The dust box of a sanding robot needs a connection for its suction hose.

- Measure from the inner face of the box's front wall, outward. The wall is 3 mm steel sheet with a 40.3 mm hole.
- A cabinet panel crosses from 21 to 23 mm, with a 46 mm hole on the same axis.
- A rubber elbow for 40 mm pipe is pushed on from outside and clipped. Its mouth stops at 25 mm, and it wants about 30 mm of grip.
- Inside the box a duct takes the dust upward straight behind the wall, so nothing may stick in.
- Suction up to 20 kPa; the joint to the box must be airtight.
- The air carries abrasive gypsum dust.
- One per robot, 100 a year.

This is a plain length of steel tube, 40 mm outside with a 2 mm wall, sawn to 55 mm. S235 welds directly to the box's wall, and a continuous TIG seam makes the joint tight.

The length follows from the stack. The tube starts flush with the wall's inner face, so it leaves the duct free. It passes the panel with 3 mm all round and ends 30 mm beyond the elbow's mouth, which gives the clip its full grip.

Suction pulls with only 20 kPa x 1,257 mm² = 25 N. The wall is there for welding and wear, not for strength. The 36 mm bore is straight, with no step where dust could settle. The stub is powder coated together with the box.

CAD program (build123d, mm):

```python
"""Inlet stub."""

from build123d import *

HOSE_D = 40


def outline(points, plane=Plane.XY):
    """A face through points (u, v) or (u, v, corner radius)."""
    area = sum(a[0] * b[1] - a[1] * b[0] for a, b in zip(points, [*points[1:], points[0]]))
    with BuildSketch() as face:
        Polygon(*[p[:2] for p in (points if area > 0 else points[::-1])], align=None)
        for u, v, *r in points:
            if r and r[0]:
                fillet(face.vertices().sort_by_distance((u, v, 0))[0], r[0])
    return plane * face.sketch


def turned(profile, mode=Mode.ADD):
    """Revolves a profile of (diameter, z) or (diameter, z, chamfer) about z."""
    points = []
    for k, (d, z, *c) in enumerate(profile):
        here = Vector(d / 2, z)
        beside = [Vector(q[0] / 2, q[1]) for q in (profile[k - 1], profile[(k + 1) % len(profile)])]
        points += [here + (q - here).normalized() * c[0] for q in beside] if any(c) else [here]
    revolve(outline([(p.X, p.Y) for p in points], Plane.XZ), Axis.Z, mode=mode)


bore = HOSE_D - 4
d = HOSE_D
width = 55

with BuildPart() as ring:
    turned([(bore, 0), (d, 0), (d, width), (bore, width)])

result = ring.part
```
